- Needed: 6,000 a year, three in each robot arm.
- Job: closes a strain wave gear on its motor side and carries the motor shaft's rear bearing.
- Datum: the housing face it is clamped against, on the joint axis; + toward the motor.
- Housing: bore of 85 mm above 0. Motor windings start at +1, inside 81 mm.
- Gear: 110 mm across, brim face at −4. A recess 94 mm across and 1 mm deep centres it; inside 62 mm it is open.
- Twelve M4 screws on a 102 mm circle, the first at 15°, clamp gear and part to the housing.
- Bearing 35 × 47 × 7, from −8.5 to −1.5, concentric with the gear.
- Loads: 330 Nm through the clamped faces; shaft thrust estimated at 265 N, either way.
- Dry on the motor's side, gear grease on the other.

Concentricity between gear and bearing matters most, so both seats are turned, in 6061, and the screw holes drilled afterwards.

The plate is 4 mm thick between housing and gear. A step 93.98 mm across enters the gear's recess by 0.8 mm, short of its floor, so the brim alone is clamped. On the other side a thin ring, 84.9 mm across and 2 mm high, finds the housing bore and stays outside the windings.

The bearing needs 7 mm of seat, more than the plate has. A boss 52 mm across hangs into the gear's open centre and leaves a wall of 2.5 mm. A lip of 44.6 mm bore stops the outer ring toward the motor. The other way, retaining compound holds it: 265 N over π × 47 × 7 mm is 0.26 MPa. The bore is 47.02 mm to leave room for it.

For 330 Nm by friction at 0.15, each M4 must clamp with 3.6 kN.

The model, in FreeCAD:

```python
"""Large end plate, drawn in its joint's frame: the housing face that is the brief's 0 lies at Z = -22, and +Z points to the motor."""

import FreeCAD as App
import Part
from FreeCAD import Vector

CLEARANCE = {2: 2.2, 2.5: 2.7, 3: 3.4, 4: 4.5, 5: 5.5, 6: 6.6, 8: 8.5}
CENTRING = 0.01
TURNING_FIT = 0.05
LEAD_IN, EDGE = 0.5, 0.3

# A joint module. Its origin is where the joint axis crosses the side port's; +Z points to the lid and +X out of the port.
out, hub, screw = 67, 7, 4
gear_r, gear_length = 55, 34
gear_circle, gear_screws, plate = 51, 12, 4
bearing_r, bearing_width = 23.5, 7
stator_r = 42.5

gear_face = hub - out
gear_top = gear_face + gear_length
brim_r = gear_circle - screw
shoulder = gear_top + plate
rear_bearing = shoulder - 1.5 - bearing_width
gear_angles = [(k + 0.5) * 360 / gear_screws for k in range(gear_screws)]


def chamfered(corners):
    """The outline through corners (r, z); a third number is that corner's chamfer."""
    points = []
    for before, corner, after in zip(corners[-1:] + corners[:-1], corners, corners[1:] + corners[:1]):
        here = Vector(corner[0], 0, corner[1])
        if len(corner) > 2:
            for other in (before, after):
                direction = (Vector(other[0], 0, other[1]) - here).normalize()
                points.append(here + direction * corner[2])
        else:
            points.append(here)
    return points


def section(corners):
    """The half section of a round piece."""
    points = chamfered(corners)
    return Part.Face(Part.makePolygon(points + points[:1]))


def bore(diameter, depth, place):
    """A hole down from the given place."""
    return Part.makeCylinder(diameter / 2, depth, place, Vector(0, 0, -1))


def end_plate_profile():
    seat, boss, brim, pilot = rear_bearing + bearing_width, bearing_r + 2.5, brim_r - CENTRING, stator_r - TURNING_FIT
    return [(bearing_r + CENTRING, rear_bearing - 0.5, LEAD_IN), (boss, rear_bearing - 0.5, EDGE), (boss, gear_top - 0.8), (brim, gear_top - 0.8, EDGE), (brim, gear_top),
            (gear_r - 0.2, gear_top, EDGE), (gear_r - 0.2, shoulder, EDGE), (pilot, shoulder), (pilot, shoulder + 2, EDGE), (pilot - 1.5, shoulder + 2),
            (pilot - 1.5, shoulder), (bearing_r - 1.2, shoulder), (bearing_r - 1.2, seat), (bearing_r + CENTRING, seat)]


piece = section(end_plate_profile()).revolve(Vector(0, 0, 0), Vector(0, 0, 1), 360)
holes = [bore(CLEARANCE[screw], plate, App.Rotation(Vector(0, 0, 1), a).multVec(Vector(gear_circle, 0, shoulder)))
         for a in gear_angles]

result = piece.cut(holes)
Part.show(result)
```
